A 200 W servo stands shaft down in a robot's arm and drives a nut by toothed belt. This part carries the motor, sets the belt's tension and leads heat into the arm's frame.

Datum: motor axis; x along the arm toward the nut, in mm.
- Motor: pilot 50 x 3, four M5 on a 70 circle, on the diagonals.
- Nut axis: (121.3, 6.4). Belt pull 62 N at the peak; ±2 of adjustment along the line of centres. The belt's upper edge runs 9.5 below the motor's flange.
- Frame: M4 threads at (-3.7, 48.4), (-3.7, -35.6), (41.3, 44.4), (41.3, -31.6).
- It also carries two cable pillars, M4, at (16.3, 40.4) and (-25.7, 40.4), and a circuit board, M3, at x = 39.3 and 73.3, y = 30.4 and -17.6.
- Room: the plate behind, which itself slides ±2 along the arm to tension another belt, ends in mid-position at x = -34.7, or at -20.7 below y = -33.6; the nut's bracket has a 40.5 radius.
- 1,000 a year.

Heat and threads point to aluminium plate: 6061-T6 conducts well and holds the M5, M4 and M3 threads directly, so no nuts are needed underneath, where the belt runs.

The belt limits the thickness. Its edge is 9.5 mm under the motor's flange, so a 7.94 mm plate leaves 1.6 mm free and still gives the M5 screws a thread 1.6 diameters long.

The outline is cut by laser. The pilot bore, threads and slots are then milled, because the bore must place the motor's axis. Four slots, 4.8 mm wide with 4 mm of travel, lie along the line of centres, 3° off the arm's length, so the belt is drawn tight without twisting the plate.

The plate covers about 109 x 97 mm. Its front narrows toward the nut's bracket and stops 2.5 mm short of it in mid-position, and one rear corner is cut back round the plate behind. The two are 4 mm apart in mid-position, so this one can slide the full ±2 mm. They touch only if both are slid fully together, so the other belt is tensioned first, which draws its plate away.

The model, in build123d:

```python
"""Lift motor plate. It slides to tension the lift belt, leads the motor's heat into the frame, and keeps the leads off the belts."""

import math
from types import SimpleNamespace as Sizes
from build123d import *

def polar(radius, angle, about=(0, 0)):
    return (about[0] + radius * math.cos(math.radians(angle)), about[1] + radius * math.sin(math.radians(angle)))


def ring_of(count, circle, start=0, about=(0, 0)):
    """Evenly spaced points on a bolt circle."""
    return [polar(circle / 2, start + 360 * k / count, about) for k in range(count)]


def both_sides(*points):
    """The points and their mirror images across the XZ plane."""
    return [(x, side * y) for x, y in points for side in (1, -1)]


def left_and_right(*points):
    """The points and their mirror images across the YZ plane."""
    return [(side * x, y) for x, y in points for side in (1, -1)]


def mirrored(*points):
    """A closed outline from its half on the +y side."""
    return [*points, *[(x, -y) for x, y in reversed(points)]]


def pitch_radius(form, teeth):
    return teeth * form.pitch / (2 * math.pi)


def belt_drive(form, teeth, first, second, width):
    """A toothed belt on two pulleys, with the centre distance that its length gives."""
    r1, r2, length = pitch_radius(form, first), pitch_radius(form, second), teeth * form.pitch
    centres = length / 2
    for _ in range(30):
        lean = math.asin((r1 - r2) / centres)
        centres = (length - r1 * (math.pi + 2 * lean) - r2 * (math.pi - 2 * lean)) / (2 * math.cos(lean))
    return Sizes(form=form, teeth=teeth, first=first, second=second, width=width, r1=r1, r2=r2, centres=centres, lean=lean)


ARM_LENGTH = 275
QUILL_AT = (ARM_LENGTH, 0)
LEAD_IN = 0.5
SERVO_KEY = Sizes(width=5, length=16, sunk=3, at=19)
SERVO_60 = dict(side=60, corner=6, flange=8, pilot=50, pilot_h=3, screw=5, holes=ring_of(4, 70, 45), shaft=14, reach=30, collar=8, key=SERVO_KEY, rotor=30, cap=54, cap_h=22, plug=10)
LIFT_SERVO = Sizes(length=98, brake=True, plug_y=-7, **SERVO_60)
ARM_BOARD = Sizes(size=(44, 58), holes=left_and_right((17, 24), (17, -24)), at=(210, 0), stand=12)
SADDLE = Sizes(at=[(170, 34), (128, 34)], stand=25, foot=10, foot_t=2.5, hoop=(6, 10.5), window=(15, 19), sill=6, wall=2)  # they carry the leads past the lift motor
GT3 = Sizes(pitch=3, land=0.38, back=0.8, tooth=1.1, root=1.7, tip=0.8, groove=1.984, depth=1.2, edge=0.3)
LIFT_BELT = belt_drive(GT3, 125, 48, 40, 9)
LIFT_WAY = 183
LIFT_AT = polar(LIFT_BELT.centres, LIFT_WAY, QUILL_AT)
SLIDE, SLOT_W, LIFT_PLATE_T = 4, 4.8, 7.94
LIFT_OUTLINE = [(123, -37), (137, -37), (141, -48.5), *mirrored((160, -48.5), (203, -44.5), (220, -29), (232, -29)), (123, 48.5)]
LIFT_SLOTS = both_sides((150, 42), (195, 38))
BOTTOM = (Align.CENTER, Align.CENTER, Align.MIN)
FLIP = Rot(180, 0, 0)


def at(points, z=0, flip=False):
    """Places at the points, at height z; flipped ones look down."""
    return [Pos(x, y, z) * FLIP if flip else Pos(x, y, z) for x, y in points]


def turned(*outline):
    """A solid of revolution about Z from (radius, z) corners."""
    with BuildPart() as body:
        with BuildSketch(Plane.XZ):
            Polygon(*outline, align=None)
        revolve(axis=Axis.Z)
    return body.part


def rod(d, low, high):
    with BuildPart() as body:
        with Locations((0, 0, low)):
            Cylinder(d / 2, high - low, align=BOTTOM)
    return body.part


def rounded(points, radius):
    with BuildSketch() as outline:
        Polygon(*points, align=None)
        fillet(outline.vertices(), radius)
    return outline.sketch


def seat(d, depth):
    """A bored seat with its lead-in, from z = 0 down."""
    return turned((0, 0), (d / 2 + LEAD_IN, 0), (d / 2, -LEAD_IN), (d / 2, -depth), (0, -depth))


def cut(tool, places=(Location(),)):
    """Takes the tool out of the part being built, at each place."""
    with Locations(*places):
        add(tool, mode=Mode.SUBTRACT)


def slots(points, way):
    """Slots for M4 screws, which let a plate slide to tension its belt."""
    with Locations(*points):
        SlotCenterToCenter(SLIDE, SLOT_W, rotation=way, mode=Mode.SUBTRACT)


def shifted(points, by):
    return [(x + by[0], y + by[1]) for x, y in points]


LIFT_ORIGIN = (-LIFT_AT[0], -LIFT_AT[1])  # the lift's plate is drawn about the motor's axis
LIFT_PLATE_SLOTS, LIFT_PLATE_M4 = shifted(LIFT_SLOTS, LIFT_ORIGIN), shifted(SADDLE.at, LIFT_ORIGIN)
LIFT_PLATE_M3 = shifted(shifted(ARM_BOARD.holes, ARM_BOARD.at), LIFT_ORIGIN)


def lift_motor_blank():
    return rounded(shifted(LIFT_OUTLINE, LIFT_ORIGIN), 4)


with BuildPart() as plate:
    with BuildSketch():
        add(lift_motor_blank())
        slots(LIFT_PLATE_SLOTS, LIFT_WAY)
    extrude(amount=LIFT_PLATE_T)
    cut(seat(LIFT_SERVO.pilot, LIFT_PLATE_T), [Pos(0, 0, LIFT_PLATE_T)])
    for d, points in ((LIFT_SERVO.screw, LIFT_SERVO.holes), (4, LIFT_PLATE_M4), (3, LIFT_PLATE_M3)):
        cut(rod(d, 0, LIFT_PLATE_T), at(points))

result = plate.part
```
